On our flat 78 Nm reducer the motor's shaft enters through the middle of the output. Your part is that output: it carries the host's load, three cranks and the input's front bearing. Dimensions run back from its front face.

- Input: bearing 17 x 26 x 5, from 1.5 to 6.5. Behind it the shaft is 17 mm thick down to 14.
- Seal for a 65 mm track, 4 wide, starting about 4 mm back.
- Main bearing 55 x 68 x 7, from 9 to 16.
- Three needle cups 8 x 12 x 8 on an 18 mm radius at 0, 120 and 240°, their open ends 15.4 back. Each carries at least 722 N. Round each crank a hardened thrust washer, 8.1 x 17 x 0.5, bears on the flange's rear face, from 15.5 to 16.
- Rear plate at 28.9, to be joined through disc windows of 12.6 x 16.6 (round ends, long way tangential) on a 19 mm radius at 60, 180 and 300°. The discs orbit by 1 mm. At each place, seen from the front, the plate has an M4 x 12 (4.1 grip) 3 mm anticlockwise of the middle and a 3 mm dowel 3.5 mm clockwise.
- Host: six M5 on a 52 mm circle, evenly from 30°, three 5 mm dowels on 46 at 60, 180 and 300°.

200 a year, in grease.

Flange and posts are one piece of 42CrMo4, because a joint at the root of such small posts would be the weak point. Windows of 12.6 x 16.6, less 1 mm of orbit and 0.3 of room all round, leave posts of 10 x 14. Each holds one M4 thread, 9 deep, and one dowel.

The input bearing sits in a 25.99 mm seat under a 28 mm recess. Behind it an 18 mm bore clears the 17 mm shaft by 0.5 and leaves 3 mm of metal to the crank seats. Those seats are blind, 8.1 deep, so that each cup lies 0.1 below the face. Where they come close to the input bearing's pocket, only 0.4 mm of metal remains at the thinnest corner.

A 58.9 mm shoulder touches only the main bearing's inner ring; the flange then steps up to the 65 mm seal track. The M5 threads are 6 deep: 78/0.026/6 = 500 N each. Three shallow 11 mm counterbores also lie in the face.

It is turned, the posts milled and the crank seats bored; bearing seat and seal track are ground.

The model, in FreeCAD:

```python
"""Drum output flange. z = 0 lies between the two discs, 22.2 behind the front face; z points to the front."""

import math
import FreeCAD as App
import Part
from FreeCAD import Vector

EDGE = 0.3  # lead-in on turned edges, bored seats, reamed holes and the ends of teeth
GAP = 0.2  # running room between faces
SNUG = 0.02  # the main bearings' seats, m5 and N6; the larger seats in aluminium, N7; the key's seat, P9
FIRM = 0.01  # dowels, m6; smaller bearings' seats, k5 and M6
REAM_ROOM = 0.8  # under a blind reamed hole
PITCH = {3: 0.5, 4: 0.7, 5: 0.8, 6: 1, 8: 1.25}  # ISO metric coarse
BEARING = {"6803": (17, 26, 5), "HK0808": (8, 12, 8)}  # bore, outer, wide
THRUST = 0.5  # hardened washers, which hold crank, cages and discs endwise where the crank runs in needle cups
CUP_SUNK = 0.1  # the cups lie under the plates' faces, clear of them
THIRDS = (0, 120, 240)  # cranks
POSTS = (60, 180, 300)


class SMALL:
    disc = 6
    main_bore, main_outer, main_wide = 55, 68, 7
    lip = 2.1
    module, sun, planet = 0.5, 24, 48
    post_r, post, post_long = 19, 10, 4
    screw, screws_at = (4, 12), (3,)
    dowel, dowel_at = (3, 12), -3.5
    half = disc + GAP  # from the middle to the main bearings
    back = half + main_wide
    crank_r = module * (sun + planet) / 2
    journal = BEARING["HK0808"]
    face = half + THRUST  # the inner faces of the carrier's two plates
    seat_deep = journal[2] + CUP_SUNK
    abut = main_bore + (main_outer - main_bore) * 0.3  # shoulder for the main bearing's inner ring
    rear = -back - lip  # the hold plate's rear face


class E:
    face, head = 22.2, 65
    sinks, taps, taps_apart, dowels = (11, 24, 3), (5, 26, 6), 30, (5, 23, 6)
    recess, recess_deep, bearing_z, eye = 28, 1.5, 15.7, 18


UP, DOWN = Vector(0, 0, 1), Vector(0, 0, -1)


def polar(r, angles, z=0):
    return [Vector(r * math.cos(math.radians(a)), r * math.sin(math.radians(a)), z) for a in angles]


def either_side(angles, apart):
    return [a + side * apart for a in angles for side in (-1, 1)]


def shoulder(ring):
    """The bore of a shoulder that touches a bearing's outer ring only."""
    bore, outer, wide = ring
    return round(2 * (outer - (outer - bore) * 0.23) + 0.49) / 2


def seat_for(ring):
    return ring[1] - FIRM


def broken(profile):
    """A turned outline (diameter, z), listed counter-clockwise, with its outer corners chamfered; a third number is a chamfer of its own."""
    points, out = [complex(p[0] / 2, p[1]) for p in profile], []
    for k, p in enumerate(points):
        a, b = points[k - 1] - p, points[(k + 1) % len(points)] - p
        size = min(profile[k][2] if len(profile[k]) > 2 else EDGE, 0.45 * abs(a), 0.45 * abs(b))
        corner = size and p.real > 0 and (a.conjugate() * b).imag < -0.9 * abs(a) * abs(b)
        out += [p + size * a / abs(a), p + size * b / abs(b)] if corner else [p]
    return [(2 * p.real, p.imag) for p in out]


def section(profile):
    """The half section of a turned piece, to revolve about z."""
    points = [Vector(d / 2, 0, z) for d, z in broken(profile)]
    return Part.Face(Part.makePolygon(points + points[:1]))


def cut_holes(part, kind, d, deep, at, way=UP):
    """Cuts the holes into the part. Blind holes are drilled on, flat, past the tap or reamer."""
    for p in at:
        part = part.cut(Part.makeCylinder(d / 2, deep, p, -way))
        if kind in ("seat", "ream"):
            part = part.cut(Part.makeCone(d / 2 + EDGE, d / 2 - EDGE, 2 * EDGE, p, -way))
        if kind == "tap":
            part = part.cut(Part.makeCylinder((d - PITCH[d]) / 2, deep + 2 * PITCH[d], p, -way))
        if kind == "ream":
            part = part.cut(Part.makeCylinder(d / 2 - 0.1, deep + REAM_ROOM, p, -way))
    return part


def tapped_for(screw, grip):
    d, long = screw
    return math.ceil(2 * (long - grip + 1.5 * PITCH[d])) / 2


def posts(c, z, high):
    r, h = c.post / 2, c.post_long / 2
    inner, outer = c.post_r - r, c.post_r + r
    outline = Part.Wire([
        Part.LineSegment(Vector(outer, -h, z), Vector(outer, h, z)).toShape(),
        Part.Arc(Vector(outer, h, z), Vector(c.post_r, h + r, z), Vector(inner, h, z)).toShape(),
        Part.LineSegment(Vector(inner, h, z), Vector(inner, -h, z)).toShape(),
        Part.Arc(Vector(inner, -h, z), Vector(c.post_r, -h - r, z), Vector(outer, -h, z)).toShape(),
    ])
    post = Part.Face(outline).extrude(Vector(0, 0, high))
    return [post.rotated(Vector(0, 0, 0), UP, a) for a in POSTS]


def on_posts(c, offsets, z):
    return [App.Rotation(UP, a).multVec(Vector(c.post_r, v, z)) for a in POSTS for v in offsets]


def hold_grip(c):
    return -c.rear - c.face - c.screw[0] - 0.5


def carrier_outside(u, c, top):
    """A carrier from the disc side up to its face: the main bearing's seat, its shoulder and the seal's track."""
    return [(c.main_bore + SNUG, c.face, 0.5), (c.main_bore + SNUG, c.back),
            (c.abut, c.back), (c.abut, c.back + 0.5), (u.head, c.back + 0.5), (u.head, top, 0.5)]


def carrier_holes(part, c):
    # the crank bearings' seats, each with a shoulder
    cranks = polar(c.crank_r, THIRDS, c.face)
    part = cut_holes(part, "flat", c.journal[0] + 1.5, c.seat_deep + 0.3, cranks, DOWN)
    part = cut_holes(part, "seat", seat_for(c.journal), c.seat_deep, cranks, DOWN)
    part = cut_holes(part, "tap", c.screw[0], tapped_for(c.screw, hold_grip(c)), on_posts(c, c.screws_at, -c.face), DOWN)
    return cut_holes(part, "ream", c.dowel[0] - FIRM, c.dowel[1] / 2, on_posts(c, [c.dowel_at], -c.face), DOWN)


HUB_RING = BEARING["6803"]
E_RECESS_Z = E.face - E.recess_deep
E_CARRIER = [(E.eye, SMALL.face, 0), *carrier_outside(E, SMALL, E.face), (E.recess, E.face), (E.recess, E_RECESS_Z),
             (seat_for(HUB_RING), E_RECESS_Z), (seat_for(HUB_RING), E.bearing_z),
             (shoulder(HUB_RING), E.bearing_z), (shoulder(HUB_RING), E.bearing_z - 0.5), (E.eye, E.bearing_z - 0.5)]


def make_drum_output_flange():
    part = section(E_CARRIER).revolve(Vector(0, 0, 0), UP, 360)
    part = part.fuse(posts(SMALL, -SMALL.face, 2 * SMALL.face)).removeSplitter()
    part = carrier_holes(part, SMALL)
    part = cut_holes(part, "flat", E.sinks[0], E.sinks[2], polar(E.sinks[1], THIRDS, E.face))
    part = cut_holes(part, "tap", E.taps[0], E.taps[2], polar(E.taps[1], either_side(THIRDS, E.taps_apart), E.face))
    part = cut_holes(part, "ream", E.dowels[0], E.dowels[2], polar(E.dowels[1], POSTS, E.face))
    return part.removeSplitter()


result = make_drum_output_flange()
Part.show(result)
```
